A coloured band closes the base of our store robot between the scanner slot and the white body; 30 a year. Datum: the floor under the robot's middle, x across, y lengthwise.

It sits on a deck whose top is 171 mm up and whose edge lies 213 to the side and 253 ahead and behind. The deck has M4 threads at (±202, 0), (±110, ±232) and (±8, ±245). The body's hem hangs above it at 175, 219 to the side and 259 ahead. Two stops, each 30 × 17 mm, stand on the band at (0, ±245) and back the body's seam; they share its last four screws.

The scanners look out all round between 106 and 136. The bumpers below wrap the two ends, from 125 ahead and behind outward. They reach 222 to the side and 286 lengthwise, and must stay outermost. Wheel covers are fitted over the band's sides afterwards, and stand 0.6 off it. Hands and trolleys brush against it.

It has to hide the deck's edge without hiding the scanners. So it is a shallow skirt with a ledge: the top lies at 174 mm, 1 below the body's hem, and the skirt comes down to 142, 6 above the scanners' view.

The outline is 221 by 261 mm from the middle. At its foot that stands 2 mm outside the hem and, at the nose, 25 inside the bumpers. Beside the bumpers' ends the band has drawn in to 216, 6 inside them; even its widest point, 221, stays just inside their 222.

I form it from ABS as one tray and cut out the middle, which gives a closed ring with no joints. Draft is 3°, the wall 3 mm and the top edge rounded to 6. The wall clears the deck's edge by about 3.5. The radius inside the top edge begins 0.6 from the deck's corner, but a band 1.5 a side too small would ride up on it by only 0.1, so forming it a little small does no harm. Forming it large does: over 0.6 a side too wide, it touches the wheel covers. So the first band is to be measured across the sides, 442 mm at the foot, and the mould corrected if it comes out over 443.

The ledge is 28 mm wide. At the nose it reaches in to 233 mm, behind the seam stops, whose inner edge is at 236.5, so they do not overhang it inward. Ten 4.5 mm holes take the screws.

CAD program (FreeCAD, mm):

```python
"""Upper band."""

import math

import FreeCAD as App
import Part
from FreeCAD import Vector

BASE_X, BASE_Y, BASE_R, NOSE_R, SIDE_R = 221, 261, 135, 500, 1500  # half width, half length; radii of corner, nose and side
BASE = (BASE_X, BASE_Y, BASE_R)
BAND_WALL, BAND_DRAFT, BAND_EDGE = 3, 3, 6
BAND_Z, BAND_LEDGE, BAND_SCREWS = 142, 28, [(202, 0), (110, 232), (110, -232), (-202, 0), (-110, 232), (-110, -232)]
HEM_STOP_Y = 245
HEM_STOP_SCREWS = 16
DECK_Z = 166
DECK_T = 5
DECK_TOP = DECK_Z + DECK_T
BAND_TOP = DECK_TOP + BAND_WALL
CLEAR = {3: 3.4, 4: 4.5, 5: 5.5, 6: 6.6, 8: 9}
UP = Vector(0, 0, 1)
DOWN = Vector(0, 0, -1)


def grid(wide, high, x=0.0, y=0.0):
    """The corners of a rectangle, or its two ends if one size is nought."""
    return [(x + u, y + v) for u in sorted({-wide / 2, wide / 2}) for v in sorted({-high / 2, high / 2})]


def lifted(spots, z):
    return [Vector(x, y, z) for x, y in spots]


def turned(spots):
    """The same spots at the other end of the robot."""
    return [(-x, -y) for x, y in spots]


def bore(shape, d, deep, way, points):
    return shape.cut([Part.makeCylinder(d / 2, deep, p, way) for p in points])


def base_outline(inset, z=0.0, plan=BASE):
    """The base in plan, so far inside its outline: a nose, a corner and a side arc in each quarter."""
    (wide, long, corner), nose, side = plan, NOSE_R, SIDE_R
    a, b = Vector(0, long - nose, 0), Vector(wide - side, 0, 0)
    span, way = (b - a).Length, (b - a).normalize()
    along = ((nose - corner) ** 2 - (side - corner) ** 2 + span ** 2) / (2 * span)
    c = a + way * along + Vector(way.y, -way.x, 0) * math.sqrt((nose - corner) ** 2 - along ** 2)
    p, q = [c + (c - centre).normalize() * (corner - inset) for centre in (a, b)]
    m = c + (p + q - c * 2).normalize() * (corner - inset)
    half = [(q.x, -q.y), (wide - inset, 0), (q.x, q.y), (m.x, m.y), (p.x, p.y), (0, long - inset), (-p.x, p.y), (-m.x, m.y)]
    points = lifted(half + turned(half) + half[:1], z)
    return Part.Wire([Part.Arc(*points[k:k + 3]).toShape() for k in range(0, 16, 2)])


def band_body(inset, bottom, top, wall=0.0, below=0.0, plan=BASE):
    """A drafted tray on the base's outline, or the room inside it; it runs on below its rim."""
    slope = math.radians(BAND_DRAFT)
    low, high = bottom - below, top - wall
    start = inset + wall / math.cos(slope) - below * math.tan(slope)
    end = start + (high - low) * math.tan(slope)
    tray = Part.makeLoft([base_outline(start, low, plan), base_outline(end, high, plan)], True, True)
    rim = [e for e in tray.Edges if e.CenterOfMass.z > high - 0.01]
    return tray.makeFillet(BAND_EDGE - wall, rim)


HEM_SCREWS = grid(HEM_STOP_SCREWS, 2 * HEM_STOP_Y)


def make_upper_band():
    outside = band_body(0, BAND_Z, BAND_TOP)
    room = band_body(0, BAND_Z, BAND_TOP, BAND_WALL, 1)
    opening = Part.Face(base_outline(BAND_LEDGE, BAND_Z))
    band = outside.cut(room)
    band = band.cut(opening.extrude(UP * BAND_TOP))
    return bore(band, CLEAR[4], BAND_WALL, DOWN, lifted(BAND_SCREWS + HEM_SCREWS, BAND_TOP))


result = make_upper_band()
Part.show(result)
```
